Background: in an optical module, each fibre plug's ferrule must meet the fibre stub of a sealed optical unit. This part joins the two. Distances are in mm from the rear face of the port block, positive toward the unit.

- The block has a reamed seat, 2.9 in diameter, from -2.6 to 0. The part is glued into it.
- A 1.249 ferrule enters from the front and meets the stub at -1.5, pressing with 5 N.
- A split zirconia sleeve, 1.6 outside and 6.8 long, centres both. It must stay captive and free to float.
- The unit's front face is at 3.6. A spigot on it, 1.6 in diameter, reaches forward to 2.0. The part is aligned to the unit on the bench, and must hold that alignment for life.
- Ribs of the case stand at 0.8 and can back the part up; up to there it has room to 2.1 from its axis, and from there to the unit 1.6.
- Four per module, 200,000 a year.

The alignment must last, so the part is welded to the unit's face. That and the close fit in the seat point to 304 stainless, turned from bar. Barrel, neck, flange and both bores are cut in one chucking, so they share an axis.

The barrel is 2.88 mm in diameter, 0.02 under its seat. A flange 4 mm across and 0.6 thick sits against the port block. The glue in the seat holds it there against the ferrule's push, at only 0.2 MPa, and the case ribs 0.2 mm behind it stop it should the glue let go.

The bore is 1.65, so the 1.6 sleeve floats. At the mouth it narrows to 1.4: the ferrule passes and the sleeve can't. The sleeve goes in from the rear, where the unit's spigot then shuts it in with 0.2 mm of end play. The mouth lies at -5.5, which puts the sleeve's middle within 0.1 mm of the fibre joint.

The rear end is a plain ring 0.6 mm wide for the weld. Overall length is 9.1.

CAD program (CadQuery, mm):

```python
"""LC receptacle. Along z from its mouth; the lip at the mouth keeps the sleeve in."""

from math import radians, tan
import cadquery as cq

FACE_X = -34
BLOCK_L = 14.7
SPIGOT_L = 1.6
SEAT_D = 2.9
FLANGE_X = FACE_X + BLOCK_L + SPIGOT_L
UNIT_X = -14.1
BARREL_D, BARREL_X, FLANGE_D, FLANGE_T, BORE_D, MOUTH_D, MOUTH_L = SEAT_D - 0.02, -23.2, 4, 0.6, 1.65, 1.4, 0.5
LEAD_IN = 0.15
BARREL_LEAD = 0.3
NECK_X = FLANGE_X + FLANGE_T


def run(height, angle):
    """How far a face that leans by the angle moves over its height."""
    return abs(height) * tan(radians(angle))


length, flange, r = UNIT_X - BARREL_X, NECK_X - BARREL_X, BARREL_D / 2
section = [(MOUTH_D / 2 + LEAD_IN, 0), (r - BARREL_LEAD, 0), (r, BARREL_LEAD), (r, flange - FLANGE_T), (FLANGE_D / 2, flange - FLANGE_T),
           (FLANGE_D / 2, flange), (r, flange), (r, length), (BORE_D / 2, length), (BORE_D / 2, MOUTH_L),
           (MOUTH_D / 2, MOUTH_L - run((BORE_D - MOUTH_D) / 2, 20)), (MOUTH_D / 2, LEAD_IN)]
receptacle = cq.Workplane("XZ").polyline(section).close().revolve(360, (0, 0, 0), (0, 1, 0))

result = receptacle
```
